- Sits on each end of a stator tooth, keeps a 200 V coil off the steel and holds its turns in place. 480,000 a year, the same piece at both ends.
- Datum: end face of the tooth's stack; x runs outward from the motor's axis.
- Tooth: 3 mm wide, tip from 11.7 to 12.3, yoke from 16.7. A 0.9 hole stands at x = 17.8. Two 1 mm clinch pegs at 13.3 and 15.2 stand 0.18 proud.
- Paper liners, 0.2 thick, stand 1.5 above the stack along the tooth's sides.
- Coil: 0.2 wire between x = 12.5 and 15.9, built up 1.35 at the tip and 2 at the yoke.
- At the rear end two 0.5 pins at (16.65, ±1.3) take the coil's ends and are soldered there. A board rests 4.2 above the stack.
- Neighbouring teeth stand 30 degrees apart.
- Wire to steel: at least 1.5 mm.

The pins are soldered while they sit in this piece, so it is moulded in PPS with 40% glass, which keeps its shape at that heat.

The foot is 1.5 mm high and, under the coil, only as wide as the tooth, so the liners stand beside it. Above them the winding floor widens to 3.4 mm and covers their edges. From wire to steel that makes 1.5 + 0.2 = 1.7 mm. The floor's edges are rounded to 0.5 mm for the wire.

Two cheeks rise to 4.2 mm and carry the board. Where they face the coil, each is about 0.2 mm wider than it on either side. The outer cheek has a notch, 0.8 mm deep, for the pins and their wraps, and a 1 mm slot that leads the first turn out from under the layers. Pin holes are 0.45 mm, for a press fit.

A 0.8 mm peg drops into the stack's hole, and a pocket clears the clinch pegs. The wire then holds the cap down.

CAD program (build123d, mm):

```python
"""Tooth insulator. An end cap on the stack at z = 0: a foot between the ends of the liners, the floor of the winding, and two cheeks."""

import math
from build123d import *

TEETH = 12
STATOR_BORE = 23.4
TOOTH_W, TIP_X, YOKE_X, SLOT_OPENING = 3, 12.3, 16.7, 1.2
INTERLOCKS = [(13.3, 0), (15.2, 0)]
STACK_HOLE_X, STACK_HOLE_D, CAP_PEG_D, CAP_PEG_L = 17.8, 0.9, 0.8, 1.2
LINER = 0.2
LINER_OUT = 1.5
CAP_T, CAP_DRAFT, CAP_POCKET, CHEEK_H, CHEEK_X, CHEEK_LIP = 2, 0.5, (3.3, 1.3, 1), 4.2, 17.5, 0.2
COIL_X, COIL_BUILD = (TIP_X + LINER, 15.9), (1.35, 2)  # deeper at the yoke
PIN = (16.65, 1.3)
PIN_D = 0.5
PIN_FIT = 0.05
PIN_DEPTH = 1.4
PIN_NOTCH_W, PIN_NOTCH_H, START_SLOT_W = 4, 0.8, 1
HIGH = (Align.CENTER, Align.CENTER, Align.MAX)


def lean(height, draft):
    return height * math.tan(math.radians(draft))


def mirrored(half):
    """The corners of an outline that is symmetric about x, from those on +y."""
    return [*[(x, -y, *radius) for x, y, *radius in half], *half[::-1]]


def drafted(sketch, height, angle):
    """A sketch in a plane square to z, extruded up or down; its sides lean in by the angle, or out if that is negative."""
    plane = Plane((0, 0, sketch.bounding_box().min.Z), z_dir=(0, 0, height))
    prisms = [Solid.extrude(face, (0, 0, height)) for face in sketch.faces()]
    return [prism.draft(prism.faces().filter_by(Plane.XY, reverse=True), plane, angle) for prism in prisms]


CAP_PINS = [(PIN[0], side * PIN[1]) for side in (-1, 1)]


def coil_side(x):
    """How far the coil's side stands from the middle of its tooth."""
    (inner, outer), (thin, thick) = COIL_X, COIL_BUILD
    return TOOTH_W / 2 + LINER + thin + (thick - thin) * (x - inner) / (outer - inner)


def slot_middle(x):
    return lean(x, 180 / TEETH)


def cheek_plan(z):
    """The two cheeks of a cap, each wider than the coil."""
    (inner, outer), bore = COIL_X, STATOR_BORE / 2
    with BuildSketch(Plane.XY.offset(z)) as cheeks:
        Polygon(*mirrored([(x, slot_middle(x) - CHEEK_LIP / 2) for x in (bore - 1, inner)]), align=None)
        Polygon(*mirrored([(outer, coil_side(outer) + CHEEK_LIP), (CHEEK_X, coil_side(outer))]), align=None)
        Circle(bore, mode=Mode.SUBTRACT)
    return cheeks.sketch


(inner, outer), bore, tooth = COIL_X, STATOR_BORE / 2, TOOTH_W / 2
tip, yoke, lug = slot_middle(bore) - SLOT_OPENING / 2 - 0.1, coil_side(outer), STACK_HOLE_X + STACK_HOLE_D / 2
with BuildPart() as insulator:
    with BuildSketch(Plane.XY.offset(LINER_OUT), mode=Mode.PRIVATE) as foot:
        Polygon(*mirrored([(bore - 1, tip), (TIP_X, tip), (TIP_X, tooth), (YOKE_X, tooth), (YOKE_X, yoke), (CHEEK_X, yoke),
                           (CHEEK_X, STACK_HOLE_D), (lug, STACK_HOLE_D)]), align=None)
        Circle(bore, mode=Mode.SUBTRACT)
    add(drafted(foot.sketch, -LINER_OUT, CAP_DRAFT))
    add(drafted(cheek_plan(LINER_OUT), CHEEK_H - LINER_OUT, CAP_DRAFT))
    with BuildSketch(Plane((inner - 0.1, 0, LINER_OUT), x_dir=(0, 1, 0), z_dir=(1, 0, 0))):
        SlotOverall(TOOTH_W + 2 * LINER, 2 * (CAP_T - LINER_OUT))
        Rectangle(2 * TOOTH_W, CAP_T, align=(Align.CENTER, Align.MIN), mode=Mode.INTERSECT)
    extrude(amount=outer - inner + 0.2)
    with Locations((STACK_HOLE_X, 0)):
        Cone(CAP_PEG_D / 2 - 0.05, CAP_PEG_D / 2, CAP_PEG_L, align=HIGH)
    # a pocket over the stack's interlocks
    with BuildSketch():
        with Locations(((INTERLOCKS[0][0] + INTERLOCKS[1][0]) / 2, 0)):
            SlotOverall(*CAP_POCKET[:2])
    extrude(amount=CAP_POCKET[2], taper=2, mode=Mode.SUBTRACT)
    # the outer cheek has a notch for the pins and their wraps, and a slot that leads the start out from under the layers
    with Locations((outer, 0, CHEEK_H)):
        for width, depth in ((PIN_NOTCH_W, PIN_NOTCH_H), (START_SLOT_W, CHEEK_H - CAP_T)):
            Box(CHEEK_X - outer, width, depth, align=(Align.MIN, Align.CENTER, Align.MAX), mode=Mode.SUBTRACT)
    with Locations(*[(x, y, CHEEK_H - PIN_NOTCH_H) for x, y in CAP_PINS]):
        Hole((PIN_D - PIN_FIT) / 2, PIN_DEPTH)

result = insulator.part
```
